Inside each soft finger of an air gripper, something must hold the air: up to 1 bar, and a vacuum of 0.1 bar. The finger curls towards its palm while its back stretches.

Frame: x out from the gripper's axis, y to the finger's back, z from mid-height, mm.

- The open end fits a metal spigot, 13.7 × 13.4 with 3.5 corners, centred on y 3.35, from x 15 to 20.
- A steel collar with a 14.9 × 14.6 opening surrounds it at x 16 to 17.5. That joint must be airtight.
- A 10 × 0.1 tape lies along the palm and round the far end. A 0.3 thread goes over it, then a soft skin at least 0.6 thick.
- Skin's outside: 16.4 high; palm arc of radius 26 about (26, −32.5); back arc of radius 24.5 about (24.5, −12.5); tip of radius 5.5 about (47, −11.5).
- 1,000 a year.

This layer only has to be tight and to stretch; the thread and tape take the load. Silicone of 15 Shore A does that with a wall of 0.6 mm, which is also the gap between spigot and collar. It is injected round a steel core.

The chamber is largest at its mouth, 13.7 × 13.4 mm, and narrows to a round end 7.6 mm across, so it slides off the core. Corners of 3.5 mm match the spigot and give the thread a round path.

Under the collar the inside has a bead 0.2 mm high. Bead and wall together are 0.8 mm thick in a 0.6 mm gap, so they are squeezed by 25% and seal without glue. The bead is low enough for the soft wall to stretch over the core.

A bed 10 mm wide and 0.1 mm deep takes the tape flush, so the thread lies evenly over it.

The part in CadQuery (millimetres):

```python
"""Finger liner."""

import math
import cadquery as cq

FINGER_H = 16.4
BACK_CENTRE = (24.5, -12.5)
BACK_R = 24.5
PALM_CENTRE, PALM_R = (26, -32.5), 26
TIP_CENTRE, TIP_R = (47, -11.5), 5.5
BACK_WALL, PALM_WALL, SIDE_WALL = 1.5, 3, 1.5  # liner, winding and skin together
CHAMBER_BACK, CHAMBER_BACK_R, CHAMBER_END_R, CHAMBER_EDGE_R = 10.2, 22, 3.8, 3.5
LINER_WALL = 0.6
TAPE_W, TAPE_T, TAPE_WRAP = 10, 0.1, 6
CORE_FACE = 15  # the liner's open end, where the spigot starts
CHAMBER_PALM = PALM_CENTRE[1] + PALM_R + PALM_WALL
NECK_Y = (CHAMBER_BACK + CHAMBER_PALM) / 2
SPIGOT_W, SPIGOT_H = CHAMBER_BACK - CHAMBER_PALM, FINGER_H - 2 * SIDE_WALL
BEAD = 0.2  # squeezed flat, 25% of bead and wall
FLANGE_T = 1  # behind the collar
COLLAR_T = 1.5
COLLAR_BACK = CORE_FACE + FLANGE_T
COLLAR_FRONT = COLLAR_BACK + COLLAR_T


def across_neck(x):
    """The plane across a finger's neck at x."""
    return cq.Workplane("YZ", origin=(x, NECK_Y, 0))


def neck_section(grown=0):
    """The spigot's section, grown all round."""
    return (
        cq.Sketch()
        .rect(SPIGOT_W + 2 * grown, SPIGOT_H + 2 * grown)
        .vertices()
        .fillet(CHAMBER_EDGE_R + grown)
        .reset()
    )


def heading(angle):
    """The unit vector at an angle from +x, in radians."""
    return cq.Vector(math.cos(angle), math.sin(angle), 0)


def back_normal():
    """The angle square to the straight part of the finger's back."""
    along = cq.Vector(*TIP_CENTRE, 0) - cq.Vector(*BACK_CENTRE, 0)
    return math.atan2(along.y, along.x) + math.acos((BACK_R - TIP_R) / along.Length)


def chamber_outline(grown=0):
    """The chamber's plan, grown all round: straight from its mouth, then narrowing between back and palm to a round end."""
    palm, normal_angle = cq.Vector(*PALM_CENTRE, 0), back_normal()
    normal = heading(normal_angle)
    palm_r, end_r, back_y = PALM_R + PALM_WALL - grown, CHAMBER_END_R + grown, CHAMBER_BACK + grown
    reach = (cq.Vector(*BACK_CENTRE, 0) - palm).dot(normal) + BACK_R - BACK_WALL - CHAMBER_END_R
    ray_angle = normal_angle + math.acos(reach / (palm_r + end_r))
    end = palm + heading(ray_angle) * (palm_r + end_r)
    back_end = end + normal * end_r
    knee = cq.Vector(back_end.x - (back_y - back_end.y) * normal.y / normal.x, back_y, 0)
    setback = (CHAMBER_BACK_R + grown) * math.tan((math.pi / 2 - normal_angle) / 2)
    bend_end = knee + (back_end - knee).normalized() * setback
    palm_start = palm + heading(ray_angle) * palm_r
    palm_middle = palm + heading((ray_angle + math.pi / 2) / 2) * palm_r
    palm_top = palm + cq.Vector(0, palm_r, 0)
    return (
        cq.Workplane("XY")
        .moveTo(CORE_FACE, back_y)
        .lineTo(knee.x - setback, back_y)
        .tangentArcPoint((bend_end.x, bend_end.y), relative=False)
        .lineTo(back_end.x, back_end.y)
        .tangentArcPoint((palm_start.x, palm_start.y), relative=False)
        .threePointArc((palm_middle.x, palm_middle.y), (palm_top.x, palm_top.y))
        .lineTo(CORE_FACE, palm_top.y)
        .close()
    )


def chamber(grown=0):
    """The air chamber, grown all round. No section is larger than its mouth, so the finger slides off the mould's core."""
    return (
        chamber_outline(grown)
        .extrude(SPIGOT_H + 2 * grown)
        .translate((0, 0, -SPIGOT_H / 2 - grown))
        .faces("|Z")
        .edges("not <X")
        .fillet(CHAMBER_EDGE_R + grown)
    )


def liner_blank():
    """The liner's outside, with a shallow bed for the tape."""
    bed = cq.Workplane("XY", origin=(*PALM_CENTRE, 0)).cylinder(TAPE_W, PALM_R + PALM_WALL + TAPE_WRAP)
    return chamber(LINER_WALL).cut(bed).union(chamber(LINER_WALL - TAPE_T))


def liner_hollow():
    """The chamber, less the sealing bead under the collar."""
    collar = across_neck(COLLAR_BACK).placeSketch(neck_section(LINER_WALL)).extrude(COLLAR_T)
    throat = (
        across_neck(COLLAR_BACK)
        .placeSketch(
            neck_section(),
            neck_section(-BEAD).moved(cq.Location((0, 0, COLLAR_T / 3))),
            neck_section(-BEAD).moved(cq.Location((0, 0, COLLAR_T * 2 / 3))),
            neck_section().moved(cq.Location((0, 0, COLLAR_T))),
        )
        .loft(ruled=True)
    )
    return chamber().cut(collar).union(throat)


result = liner_blank().cut(liner_hollow())
```
